On a charger board, two power devices in TO-220F packages lose 3 W and 2 W, and each needs a cooler that also holds it upright. One design should serve both, so we need 8,000 a year. The datum is the board's top face, at the middle of the device's back. The device's M3 hole is 17 mm up, and its tab is 2.6 thick. The board, 1.6 thick, has two 3.2 mm holes 13 mm to either side and 3 mm behind that back face. M3x8 screws are used throughout.

There is room for 16 mm behind the device, 22 mm to each side and 60 mm upward. The air there may reach 55 °C and moves only by convection, and the device's back should stay below 120 °C. The case is sometimes stood on its side.

The cooler for 3 W sets the size. An extruded 6063-T6 section with a base 38 x 6 and six fins of 2 mm, 15 deep overall, has about 190 mm of outline. Sawn to 35 mm that gives 66 cm². At an assumed 8 W/m²K the rise is 3 / (0.0066 x 8) = 57 K, so about 112 °C in the hottest air. This has to be tested, above all with the case on its side, where the air channels lie level.

The fins run upward from the board, 5.2 mm apart, so air can rise between them. The 6 mm base is thick enough to tap M3 from below, 8 mm deep, with 1.5 mm of metal on each side; the screws enter 6.4. The device's hole goes through the base into a gap between fins, and its screw enters 5.4. One section, one saw cut and three tapped holes make the part.

The part in OpenSCAD (millimetres):

```openscad
// Heat sink.

$fn = 96;

SINK_H = 35;
SINK_SCREW = [13, 3];
TAB_Z = 17;
BACKWARD = [-90, 0, 0];

SINK_W = 38;
BASE_T = 6;
FINS = 6;
FIN_PITCH = 7.2;
FIN_T = 2;
FIN_H = 15;
FILLET = 0.6;

module holes(places, d, depth) {
    for (place = places)
        translate(place)
            cylinder(d = d, h = 2 * depth, center = true);
}

module on_rear(x, z, y = 0) {
    translate([x, y, z])
        rotate(BACKWARD)
            children();
}

module sink_outline() {
    translate([-SINK_W / 2, 0])
        square([SINK_W, BASE_T]);
    for (i = [0 : FINS - 1])
        translate([(i - (FINS - 1) / 2) * FIN_PITCH - FIN_T / 2, 0])
            square([FIN_T, FIN_H]);
}

module sink_section() {
    // outer corners
    offset(r = FILLET) offset(delta = -FILLET)
        // inner corners at the fin roots
        offset(r = -FILLET) offset(delta = FILLET)
            sink_outline();
}

feet = [for (s = [-1, 1]) [s * SINK_SCREW[0], SINK_SCREW[1], 0]];

difference() {
    linear_extrude(SINK_H)
        sink_section();
    holes(feet, 3, 8);
    holes(feet, 2.5, 10);
    on_rear(0, TAB_Z)
        holes([[0, 0, 0]], 3, 7);
}
```
